A turning stage in a vacuum coating chamber holds a flag-shaped sample plate, 18 mm wide, 15 mm long and 1 mm thick, in a slot 18.2 mm wide and 1.2 mm deep; this part presses the plate against the slot's floor while leaving the sample in view. With the plate's centre as origin and x toward the open end from which it is pushed in by its tab, the slot is closed at x = -7.5 mm, and the 32 mm round stage has two M2 threads in its face at x = -10.5 mm, 5 mm either side of the centre line. Each side edge needs at least 2 N, since the open end points down once a turn and plate and sample may weigh 50 g; the middle 14.5 mm of the width must stay free. It works at up to 200 °C in the bake, and 25 are made a year.

The plate must slide in with one push and stay put upside down, so the clip is a spring with two fingers. It is laser-cut from 0.4 mm 301 spring steel, and both fingers are bent together.

A strip behind the slot takes the two screws. From it the fingers run along the plate's side edges, each 1.5 mm wide, with 14.8 mm open between them. At 17.8 mm overall they can dip into the slot.

Each finger slopes down 5° and touches just past the plate's middle. The plate lifts it by about 0.45 mm, which gives at most 3 x 193,000 x 0.008 x 0.45 / 8.8³ = 3 N. The strip's twist takes some of that, so the 2 N asked is to be tested. Even at 2 N each, friction on both faces holds 2 x 0.2 x 4 = 1.6 N, against a weight of 0.5 N.

The tips turn up at 25°, so the incoming plate lifts the fingers by itself.

The part in build123d (millimetres):

```python
"""Sample clip. Screwed on behind the slot's end. Two fingers with upturned tips press the plate's side edges with 2 N each, and leave its middle open. They are drawn unsprung. x and y run from the plate's centre; z = 0 lies on the stage's face, 0.2 above the plate."""

from math import radians, tan
from build123d import *

EDGE = 0.5
CLEAR_M2 = 2.2
STAGE_T = 6
CLIP_T, CLIP_W, CLIP_SPAN, CLIP_X, CLIP_SCREW_Y, CLIP_BEND = 0.4, 4.5, 17.8, -10.5, 5, 2
CLIP_SCREWS = [(CLIP_X, -CLIP_SCREW_Y), (CLIP_X, CLIP_SCREW_Y)]
FINGER_W, FINGER_ROOT, FINGER_HEEL, FINGER_TIP, FINGER_BEND, FINGER_LEAD = 1.5, -7, 1, 4, 5, 25


def clip_outline(tip):
    back = CLIP_X - CLIP_W / 2
    with BuildSketch() as outline:
        with Locations((back, 0)):
            Rectangle(tip - back, CLIP_SPAN, align=(Align.MIN, Align.CENTER))
        with Locations((back + CLIP_W, 0)):
            Rectangle(tip - back, CLIP_SPAN - 2 * FINGER_W, align=(Align.MIN, Align.CENTER), mode=Mode.SUBTRACT)
        fillet(vertices(), EDGE)
        with Locations(*CLIP_SCREWS):
            Circle(CLEAR_M2 / 2, mode=Mode.SUBTRACT)
    return outline.sketch


drop, end = (FINGER_HEEL - FINGER_ROOT) * tan(radians(FINGER_BEND)), FINGER_TIP + CLIP_T
with BuildPart() as part:
    with BuildSketch(Plane.XZ):
        with BuildLine():
            FilletPolyline((CLIP_X - CLIP_W, 0), (FINGER_ROOT, 0), (FINGER_HEEL, -drop), (end, (end - FINGER_HEEL) * tan(radians(FINGER_LEAD)) - drop),
                           radius=[CLIP_BEND, CLIP_BEND + CLIP_T])
            offset(amount=CLIP_T, side=Side.LEFT)
        make_face()
    extrude(amount=CLIP_SPAN, both=True)
    extrude(clip_outline(FINGER_TIP), STAGE_T, both=True, mode=Mode.INTERSECT)

result = part.part
```
